Two sealed 6210 ball bearings carry each load wheel of a forklift on a fixed 50 mm journal. Design the piece that keeps their inner rings apart.

Measured from the inboard face of the first bearing, the bearings lie at 0 to 20 mm and 65 to 85 mm. Their outer rings bear on a shoulder in the hub that fills the same gap, with a bore of 80 mm, and which turns with the wheel. The inner rings measure about 66 mm over their outside; beyond that come the seals.

A nut on the axle's M45 thread clamps both inner rings and your piece against a shoulder. The wheel's 17 kN goes through the bearings, so this piece sees only the clamping force. It sits out of sight in a dry, closed hub. 400 a year.

Length is the size that matters: 45 mm, the same as the hub's shoulder, so tightening the nut clamps the inner rings without pushing the balls sideways. That holds only if the two lengths truly match: turn both to 45 ±0.02 mm, as the usual ±0.3 mm for a length without a tolerance would let the nut load the balls.

It is a plain ring turned from C45 and blackened, as paint on the end faces would alter the length. The 50.2 mm bore slides over the 50 mm journal. The 60 mm outside stays within the 66 mm inner rings, clear of the seals, and leaves 10 mm all round to the turning hub.

Half-millimetre chamfers on all four edges keep burrs off the bearing faces. Between them each end is flat from 51.2 to 59 mm, but the bearings' own corners, at least 1.1 mm, start the contact at about 52.2 mm. That leaves about 594 mm², so every 10 kN of clamping force costs only about 17 MPa.

The model, in CadQuery:

```python
"""Axle spacer. Its end at z = 0 lies 20 mm outboard of the first bearing's inboard face."""

import cadquery as cq

# (diameter, z) corners
AXLE_SPACER = [(51.2, 0), (59, 0), (60, 0.5), (60, 44.5), (59, 45), (51.2, 45), (50.2, 44.5), (50.2, 0.5)]

result = (
    cq.Workplane("XZ")
    .polyline([(d / 2, z) for d, z in AXLE_SPACER])
    .close()
    .revolve(360, (0, 0), (0, 1))
)
```
